A steel lock bolt slides along the axis of a folding handle's pivot. This part guides its inner end and stops its travel both ways. 300 a year.

Positions run inward from the floor of a 20.1 mm bore in the pivot housing:

- A splined hole, 18.5 mm across, opens in that floor. The bolt's 18.2 mm splined head comes through it and rests on this part at 0.
- A fixed tube, 20 mm outside and 16 mm inside, starts at 2 mm.
- The bolt's plain shank is 9.95 mm thick.
- A coil spring, 14.8 mm outside, pushes on this part at 18 mm with 11 to 19 N.
- When the bolt is pulled 11 mm outward, a 12 mm cap on its shank, chamfered to 11 mm at its end, must stop at 18 mm. Allow 100 N.
- Nobody will oil it. Some damp gets in.

Dry sliding on steel in a closed tube points to acetal. It needs no oil and does not rust. At 300 a year it is turned from rod and reamed, since a mould would not pay.

A 2 mm flange, 19.8 mm across, fills the gap between the housing's floor and the tube's end. The tube traps it there, so the bush needs no fastening. The flange also covers the splined hole and is the bolt's inner stop.

The body is 15.75 mm thick and slips into the tube's 16 mm bore. The 10 mm bore guides the shank over 18 mm, nearly twice its diameter, so a crooked pull on the knob doesn't jam it.

The inner end is the spring's seat and the outer stop. The cap touches a ring from 10 to 11 mm, or 16 mm². At 100 N that is 6 MPa, low for acetal.

The part in OpenSCAD (millimetres):

```openscad
// Lock bush.

$fn = 96;

LEAD_IN = 0.5;
TUBE_D = 20;
BAR_WALL = 2;
BUSH_FLANGE = 2;
BUSH_LONG = 18;
BUSH_BORE = 10;

BUSH_D = TUBE_D - 2 * BAR_WALL - 0.25;
BUSH_PROFILE = [
    [BUSH_BORE, 0],
    [TUBE_D - 0.2, 0],
    [TUBE_D - 0.2, BUSH_FLANGE],
    [BUSH_D, BUSH_FLANGE],
    [BUSH_D, BUSH_LONG - LEAD_IN],
    [BUSH_D - 1, BUSH_LONG],
    [BUSH_BORE, BUSH_LONG]
];

// The solid turned from a half section through (diameter, z) points.
module turned(profile) {
    rotate_extrude()
        polygon([for (p = profile) [p[0] / 2, p[1]]]);
}

turned(BUSH_PROFILE);
```
